One pole of a spot welding gun is screwed to the gun's aluminium frame but must not touch it. The frame's underside is a flat 127 × 152 mm, centred on the datum. Below it lies a copper bar, 63.5 mm wide, which runs from x = -54 to 136 mm. A transformer terminal meets the bar from above at x = 85 mm. Four M10 screws at (±42, ±20) clamp bar and frame together with about 25 kN each, inside insulating sleeves 12.7 mm across. About 10 V stands between the two metals. Metal dust and drops of water get in, and the copper grows warm. This part keeps them apart; 500 a year are needed.

Ten volts hardly test any insulator. Dust that bridges the edge, and creep under the screws, are the real risks.

I use a flat sheet of phenolic laminate, 3 mm thick. It bears 100,000 N on about 6,900 mm², or 15 MPa, and keeps its thickness where a soft plastic would creep and let the screws go slack.

The sheet measures 130 × 76 mm. It stands out 6 mm beyond the bar at each side and 9 mm behind its end. In front it passes the frame's edge by 3.5 mm and stops 18 mm short of the terminal. These margins lengthen the path for dust and water.

Four holes of 13.5 mm let the sleeves through with 0.4 mm of room all round. The outline is laser-cut, so no tool is needed, and the edge is sanded free of conducting char.

The model, in build123d:

```python
"""Pole insulator. z = 0 is its lower face, on the copper bar; the frame's underside lies at z = 3."""

import math
from dataclasses import dataclass
from build123d import *

PITCH = {3: 0.5, 4: 0.7, 5: 0.8, 6: 1, 8: 1.25, 10: 1.5, 12: 1.75, 16: 2, 20: 2.5, 24: 3}
X, Y, Z = Vector(1, 0, 0), Vector(0, 1, 0), Vector(0, 0, 1)


def facing(normal, x=0, y=0, z=0):
    """The plane through (x, y, z) that looks along normal."""
    return Plane((x, y, z), x_dir=Y if abs(normal.X) > 0.9 else X, z_dir=normal)


def grid(xs, ys):
    return [(x, y) for x in xs for y in ys]


def outline(corners):
    """A flat face through corners (x, y), or (x, y, radius) where one is rounded."""
    with BuildSketch(mode=Mode.PRIVATE) as sketch:
        Polygon(*[c[:2] for c in corners], align=None)
        for x, y, radius in (c for c in corners if len(c) == 3):
            fillet(sketch.vertices().sort_by_distance((x, y, 0))[0], radius)
    return sketch.sketch.face()


def panel(x0, x1, y0, y1, radius=None):
    return [(x, y, radius) if radius else (x, y) for x, y in ((x0, y0), (x1, y0), (x1, y1), (x0, y1))]


def slab(corners, plane, start, end, blend=0, taper=0, mode=Mode.ADD):
    """Extrudes an outline from start to end along the plane's normal; blend rounds the edges of both ends."""
    with BuildPart(mode=Mode.PRIVATE) as block:
        extrude(plane.offset(start) * outline(corners), abs(end - start), dir=plane.z_dir * math.copysign(1, end - start), taper=taper)
        if blend:
            ends = block.faces().filter_by(GeomType.PLANE).filter_by(lambda f: abs(f.normal_at().dot(plane.z_dir)) > 0.999)
            fillet([edge for face in ends for edge in face.edges()], blend)
    add(block.part, mode=mode)


def sunk(plane, at, profile):
    tool = Solid.revolve(Face(Wire.make_polygon([(r, 0, z) for r, z in profile])), 360, Axis.Z)
    return [tool.moved(plane.location * Pos(x, y)) for x, y in at]


@dataclass
class Holes:
    """Drilled holes. thread: the tapped length (d is then the thread's); flat: a spot face or counterbore; over: cast metal above the plane; fine: a fine pitch."""

    plane: Plane
    at: list
    d: float
    depth: float
    thread: float = 0
    through: bool = False
    flat: bool = False
    reamed: bool = False
    over: float = 0
    fine: float = 0

    @property
    def drill(self):
        return round(self.d - (self.fine or PITCH[self.d]) + 0.01, 1) if self.thread else self.d

    @property
    def point(self):
        return 0 if self.flat else self.drill / 2 * math.tan(math.radians(31))

    def tools(self):
        r, core, top = self.d / 2, self.drill / 2, self.over + 0.2
        if self.through or self.flat:
            floor = -self.depth - self.through
            return sunk(self.plane, self.at, [(0, floor), (r, floor), (r, top), (0, top)])
        step = [(core, -self.thread), (r, -self.thread)] if self.thread else []
        return sunk(self.plane, self.at, [(0, -self.depth - self.point), (core, -self.depth), *step, (r, top), (0, top)])

    def places(self, above=0):
        return [self.plane.location * Pos(x, y, above) for x, y in self.at]


def machine(*cuts):
    if cuts:
        add([tool for cut in cuts for tool in cut.tools()], mode=Mode.SUBTRACT, clean=False)


def plate_piece(corners, thickness, *cuts):
    with BuildPart() as part:
        slab(corners, Plane.XY, 0, thickness)
        machine(*cuts)
    return part.part


LAMINATE = 3  # thickness of the sheet between the pole and the gun's frame
HOLDER_SCREWS = grid((-42, 42), (-20, 20))
SLEEVE_HOLE = 13
LAMINATE_FACE = facing(Z, z=LAMINATE)

result = plate_piece(panel(-63, 67, -38, 38, 4), LAMINATE, Holes(LAMINATE_FACE, HOLDER_SCREWS, SLEEVE_HOLE + 0.5, LAMINATE, through=True))
```
